Four UV-C lamps, 36 W each, need a common backing that throws their light into a disinfection chamber. There are four such sets in a machine, so 400 a year.

It mounts on the chamber's flat liner. Datum: the set's middle, x across the lamps, y along them. The liner has M4 nuts at x ±212, y ±170. It also has three air slots, 300 mm across x and 12 mm wide, at y -60, 0 and 60. Air must pass from the chamber into them, but no lamp may shine through.

The lamps stand at x ±45 and ±135. Each has a holder at y -214, with 3.5 mm tapping screws 31 mm to each side and its leads coming through the liner at its middle, and a spring clip with one such screw at y 150. A protective grille shares the M4 screws; its inner sides are at x ±193.

Aluminium reflects 254 nm light well, so this is 1.5 mm 5052 sheet, bought polished and cut and folded with its film on. It stays uncoated, as paint would absorb the light.

The shape is a shallow tray upside down: 444 x 460 mm, with its middle raised to 13 mm and flanges along both sides. Behind the middle 11.5 mm stays free. Air enters at the open ends and reaches the slots, while the sheet covers them from the lamps. The raised part, 357 mm wide, spans the 300 mm slots.

The sides slope down and outward at 45°, away from the lamps. They catch none of the lamps' direct light and only join the face to the flanges; the face does the reflecting. They end at x ±190, 3 mm inside the grille.

The flanges have 4.5 mm holes for the M4 screws. The face has 2.6 mm pilots for holders and clips, and a 10 mm hole under each holder for its leads.

The model, in CadQuery:

```python
"""Reflector."""

import math

import cadquery as cq

LINER = 1.5
CLEAR = {3: 3.4, 4: 4.5, 5: 5.5, 6: 6.6, 8: 9, 10: 11}  # ISO 273 clearance holes
GROMMET_HOLE = 10
LAMP_X = (-135, -45, 45, 135)
HOLDER_Y = -214
HOLDER_EARS = (-31, 31)
CLIP_Y = 150
CASSETTE_HALF = 222
CASSETTE_L = 460
REFLECTOR_UP = 13
GRILLE_HALF = 193
CASSETTE_SCREWS = [(x, y) for x in (-212, 212) for y in (-170, 170)]

half = [(GRILLE_HALF - 3 - (REFLECTOR_UP - LINER), REFLECTOR_UP), (GRILLE_HALF - 3, LINER), (CASSETTE_HALF, LINER)]
shift = LINER * math.tan(math.radians(22.5))  # the underside's corners at the 45 degree bends
under = [(half[0][0] - shift, REFLECTOR_UP - LINER), (half[1][0] - shift, 0), (CASSETTE_HALF, 0)]

reflector = (
    cq.Workplane("XZ")
    .polyline([(-x, z) for x, z in half[::-1]] + half + under[::-1] + [(-x, z) for x, z in under])
    .close()
    .extrude(CASSETTE_L / 2, both=True)
    # inside of the bends, then outside
    .edges("|Y and (not (<X or >X or <Z or >Z))")
    .fillet(LINER)
    .edges("|Y and (<Z or >Z) and (not (<X or >X))")
    .fillet(2 * LINER)
)

reflector = (
    reflector.copyWorkplane(cq.Workplane("XY", origin=(0, 0, REFLECTOR_UP)))
    .pushPoints(CASSETTE_SCREWS)
    .hole(CLEAR[4])
    .pushPoints([(x + ear, HOLDER_Y) for x in LAMP_X for ear in HOLDER_EARS] + [(x, CLIP_Y) for x in LAMP_X])
    .hole(2.6)
    .pushPoints([(x, HOLDER_Y) for x in LAMP_X])
    .hole(GROMMET_HOLE)
)

result = reflector
```
